Please design the arm that holds a hose reel's roller guide in front of the drum. One is used on each side, so 6,000 a year, and one part should serve both.

Take the drum axis as origin and the line to the guide as 0°. The arm lies flat on an upright with four M6 on radius 41, at 45° to that line. Turning the arm by 90° on them sets the guide high or low. It must clear a 58 mm round flange on the axis, and two screw heads of 10.5 mm on radius 63 at 0° and −36°. The guide's end plate fixes at 275 mm with an M6 and at 262 mm with an M5.

The worst load is 400 N up or down at the rollers, all on one arm, with a lever of 258 mm to the axis. The reel stands outdoors in the wet.

A 400 N load at 258 mm puts 103 N·m on the head, or 103/(4 × 0.041) = 630 N on each screw. The head is therefore a wide ring, radius 50 round a 60 mm hole, and the arm tapers towards the tip as the moment falls.

It is 3 mm S235, laser cut, folded and powder coated. Both edges fold up 18 mm to stop the thin plate from twisting or buckling. The folds end short of the tip, where the plain web is 45 mm deep. About 30 N·m there gives 30 MPa.

The tip widens again to radius 27 round the guide's screw. Two 12 mm holes clear the screw heads. The one at −36° lies under 2 mm from the fold, so it is drilled after folding; cut earlier, it would be pulled out of shape.

The model, in CadQuery:

```python
"""Arm."""

import math
import cadquery as cq

PLATE, BEND_R = 3, 3
M5_CLEAR = 5.5
M6_CLEAR = 6.6
ARM_SCREW_R = 41
ARM_SCREWS = 4
ARM_L = 275
ARM_HEAD_R, ARM_NECK_R, ARM_TIP_R, ARM_HOLE = 50, 20, 27, 60
ARM_FLANGE, ARM_FLANGE_FROM, ARM_FLANGE_TO, ARM_FLANGE_CORNER = 18, 6, 248, 8
LOCK_OFFSET, HEAD_CLEAR = 13, 12
POST_R = 63
POST_STEP = 36


def polar(r, degrees):
    return r * math.cos(math.radians(degrees)), r * math.sin(math.radians(degrees))


def flange(length, height):
    """A flange folded up from a plate's edge, which runs from the origin along X."""
    outer_r = BEND_R + PLATE
    (xo, yo), (xi, yi) = polar(outer_r, -45), polar(BEND_R, -45)
    return (
        cq.Workplane("YZ")
        .moveTo(0, 0)
        .threePointArc((xo, outer_r + yo), (outer_r, outer_r))
        .lineTo(outer_r, height)
        .lineTo(BEND_R, height)
        .lineTo(BEND_R, outer_r)
        .threePointArc((xi, outer_r + yi), (0, PLATE))
        .close()
        .extrude(length)
    )


ARM_TAPER = math.degrees(math.asin((ARM_HEAD_R - ARM_NECK_R) / ARM_L))
ARM_EDGE = (ARM_FLANGE_FROM, ARM_HEAD_R, 0)  # where the flange's bend begins, before the taper's turn
POST_HEAD = polar(POST_R, -POST_STEP)


def arm_web():
    """The flat of the arm, which points along +X; its square of holes sets the guide low or high."""
    (x0, y0), (x1, y1) = polar(ARM_HEAD_R, 90 - ARM_TAPER), polar(ARM_NECK_R, 90 - ARM_TAPER)
    return (
        cq.Workplane("XY", origin=(0, 0, PLATE))
        .circle(ARM_HEAD_R)
        .extrude(-PLATE)
        .polyline([(x0, y0), (x0, -y0), (ARM_L + x1, -y1), (ARM_L + x1, y1)])
        .close()
        .extrude(-PLATE)
        .pushPoints([(ARM_L, 0)])
        .circle(ARM_TIP_R)
        .extrude(-PLATE)
        .pushPoints([(ARM_L, 0)])
        .hole(M6_CLEAR)
        .pushPoints([(ARM_L - LOCK_OFFSET, 0)])
        .hole(M5_CLEAR)
        .pushPoints([(0, 0)])
        .hole(ARM_HOLE)
        .polarArray(ARM_SCREW_R, 45, 360, ARM_SCREWS)
        .hole(M6_CLEAR)
        .pushPoints([(POST_R, 0), POST_HEAD])
        .hole(HEAD_CLEAR)
    )


fold = (
    flange(ARM_FLANGE_TO - ARM_FLANGE_FROM, ARM_FLANGE)
    .edges("|Y and >Z")
    .fillet(ARM_FLANGE_CORNER)
    .translate(ARM_EDGE)
    .rotate((0, 0, 0), (0, 0, 1), -ARM_TAPER)
)

result = arm_web().union(fold).union(fold.mirror("XZ"))
```
